A crane's aluminium rail comes in lengths joined end to end. At each joint an 8 mm plate lies on either flank of the rail, and M8 x 16 screws pull it against the rail. Design the piece inside the rail that these screws pull on.

It lies in a slot 21 wide and 7 deep, behind a lip 2.5 thick with a mouth of 8.2. Measured from the joint, the plate's 9 mm holes are at 25 and 70 to both sides, on the slot's centre line. The plate is 180 long. Each flank has two such slots, 80 apart.

As the carriage passes, the joint bends by up to 0.9 kN m, which puts about 2.5 kN across each screw. The hall is dry. We need 960 a year.

One long bar with all four threads beats four loose nuts: it spans the joint, and every thread is in place once one screw is started.

The bar is S355, 180 x 20 x 6, sawn from bright flat bar, tapped and zinc plated. A width of 20 slides in the 21 slot and leaves 5.9 under the lip on each side of the mouth. A thickness of 6 leaves 1 mm to the slot's floor.

The screw is 16 long. Plate and lip take 10.5, so 5.5 reaches into the bar, and its end cannot jack against the floor. The joint must hold by friction: most of the 2.5 kN runs along the slot, where the screws have nothing to bear on. Tightened to 25 N m, a grade 8.8 screw clamps with about 15.6 kN. Plate and bar both grip the lip, and at a friction of 0.15 on each face that holds 4.7 kN. The clamping puts about 160 MPa of shear on the 4.5 mm of full thread in the bar, and S355 yields in shear at about 205.

The M8 threads run right through at 25 and 70 either side of the middle, so the bar fits either way round.

The part in FreeCAD (millimetres):

```python
"""Splice bar."""

import FreeCAD as App
import Part
from FreeCAD import Vector

DOWN = Vector(0, 0, -1)

SPLICE_L, SPLICE_W, SPLICE_T, SPLICE_SCREWS = 180, 20, 6, (-70, -25, 25, 70)
SPLICE_HOLES = [Part.makeCylinder(8 / 2, SPLICE_T, Vector(x, 0, SPLICE_T / 2), DOWN) for x in SPLICE_SCREWS]

bar = Part.makeBox(SPLICE_L, SPLICE_W, SPLICE_T, Vector(-SPLICE_L / 2, -SPLICE_W / 2, -SPLICE_T / 2))
bar = bar.cut(SPLICE_HOLES)

result = bar
Part.show(result)
```
